A steel tank at −20 to 200 °C is wrapped in 12 mm glass felt. Design the outer insulation that keeps room air and moisture off the felt. The felt's outside can reach 145 °C.

Datum: centre of the tank flange's underside; x right seen from the rear, y forward, z up, mm.
- Tank body: 147.6 × 301.6, corner radius 28.8, floor at z −160, floor edge radius 15.8. Flange 190 × 350.
- Under the flange: M4 nuts on studs reaching z −5.7, at (±87, ±45), (±87, ±135), (0, ±164).
- Two 8 mm tubes leave rearward at x ±16, axis z −10.2.
- A 10 mm cable sleeve comes through at (53, −164); its leads turn to the rear.
- Room: x ±97, y −185 to 174, z down to −189.

It carries no load and goes on from below. Yearly need: 1,500.

Keeping moist air out calls for closed cells and no open joints, so this is a tub of closed-cell PIR, foamed in a shut mould that gives it a skin, with a ring of closed-cell silicone sponge on top. PIR for 150 °C bears the felt's 145 °C. It wouldn't bear the flange on which the rim lies: that is bare steel of the tank, can pass 150 °C there and at worst nears 200 °C, up to 50 °C too hot. So the top 20 mm, with all pockets and slots, is the separate ring, of sponge for 200 °C, joined to the PIR all round with silicone adhesive. Below that, the felt's 145 °C governs again. The program shapes ring and tub apart, each for its own mould, and joins them at z −20 into the one body that they are once glued.

The walls are about 9 mm at the sides and 10 mm at the ends, and the floor is 9 mm. Inside and outside both taper by 0.5°, so the tub leaves the mould and the wall stays even. The cavity leaves 12.4 mm round the tank at the rim and 11 mm near the floor: the felt enters freely and is lightly squeezed at the bottom.

The outside is 190 × 346 mm at the rim, just within the flange, and 180 mm deep, which leaves 9 mm below.

The rim has ten pockets, 9.4 mm across and 6.5 deep, over the nuts. Two slots 8.6 mm wide reach down to the underside of the tubes, and a 12 mm slot, 18 deep, lets the leads turn out. All open upward, so the ring's mould needs no slides. The deepest leaves 2 mm of sponge, which the tub backs. The three slots cut right through the wall, so silicone adhesive for 200 °C must fill them round the tubes and the leads. A bead of it also seals the rim to the flange and holds ring and tub up.

CAD program (CadQuery, mm):

```python
"""Tank jacket."""

import math
import cadquery as cq

DECK_Z = 418
DECK_T = 1.5
TANK_W = 146
TANK_L = 300
TANK_Y = 15
TANK_CORNER = 28
TANK_H, TANK_T, TANK_HEEL, FLANGE_W, FLANGE_L, FLANGE_R = 160, 0.8, 15, 190, 350, 30
TANK_STUDS = [(x, y) for x in (-87, 87) for y in (-120, -30, 60, 150)] + [(0, -149), (0, 179)]
TANK_GASKET_SET = 3.5
TANK_Z = DECK_Z - DECK_T - TANK_GASKET_SET
LINER_T, JACKET_T, JACKET_L, JACKET_HEEL, LAG_DRAFT = 11, 9, FLANGE_L - 4, 25, 0.5  # insulation
NUT_POCKET, HARNESS_NOTCH = (9.4, 6.5), (12, 18)  # width and depth in the insulation
RING_H = 20  # silicone sponge for 200 C, as the flange is too hot for the PIR below; deeper than all reliefs
HARNESS = (53, -149)
COIL_D = 8
STUB_X = 16
STUB_Z = 402
JACKET_REAR = TANK_Y - JACKET_L / 2
DRAFT = 1
SIDES = (-1, 1)


def moved(spots, x=0, y=0):
    return [(u + x, v + y) for u, v in spots]


def liner_form():
    """The jacket's inside; it hangs from the flange's underside."""
    grow = TANK_T + LINER_T + TANK_H * math.tan(math.radians(LAG_DRAFT))
    outline = (
        cq.Sketch()
        .rect(TANK_W + 2 * grow, TANK_L + 2 * grow)
        .vertices()
        .fillet(TANK_CORNER + grow)
    )
    return (
        cq.Workplane("XY")
        .placeSketch(outline)
        .extrude(-TANK_H - LINER_T, taper=LAG_DRAFT)
        .faces("<Z")
        .edges()
        .fillet(TANK_HEEL + LINER_T)
    )


def jacket_form():
    outline = cq.Sketch().rect(FLANGE_W, JACKET_L).vertices().fillet(FLANGE_R)
    return (
        cq.Workplane("XY")
        .placeSketch(outline)
        .extrude(-TANK_H - LINER_T - JACKET_T, taper=LAG_DRAFT)
        .faces("<Z")
        .edges()
        .fillet(JACKET_HEEL)
    )


def lag_reliefs():
    """Room in the insulation's rim for the tank's nuts, the evaporator's ends and the harness."""
    rear = -JACKET_L / 2
    notch_l = 2 * (HARNESS[1] - JACKET_REAR) + HARNESS_NOTCH[0]
    return (
        cq.Workplane("XY")
        .pushPoints(moved(TANK_STUDS, y=-TANK_Y))
        .circle(NUT_POCKET[0] / 2)
        .extrude(-NUT_POCKET[1], taper=DRAFT)
        .pushPoints([(s * STUB_X, rear) for s in SIDES])
        .rect(COIL_D + 0.6, JACKET_L - TANK_L)
        .extrude(STUB_Z - COIL_D / 2 - TANK_Z + TANK_T, taper=DRAFT)
        .pushPoints([(HARNESS[0], rear)])
        .slot2D(notch_l, HARNESS_NOTCH[0], 90)
        .extrude(-HARNESS_NOTCH[1], taper=DRAFT)
    )


jacket = jacket_form().cut(liner_form()).cut(lag_reliefs())
top = cq.Workplane("XY").rect(2 * FLANGE_W, 2 * FLANGE_L).extrude(-RING_H)
ring, tub = jacket.intersect(top), jacket.cut(top)

# glued into one body; uncleaned, so that the seam between the two materials still shows
result = ring.union(tub, clean=False)
```
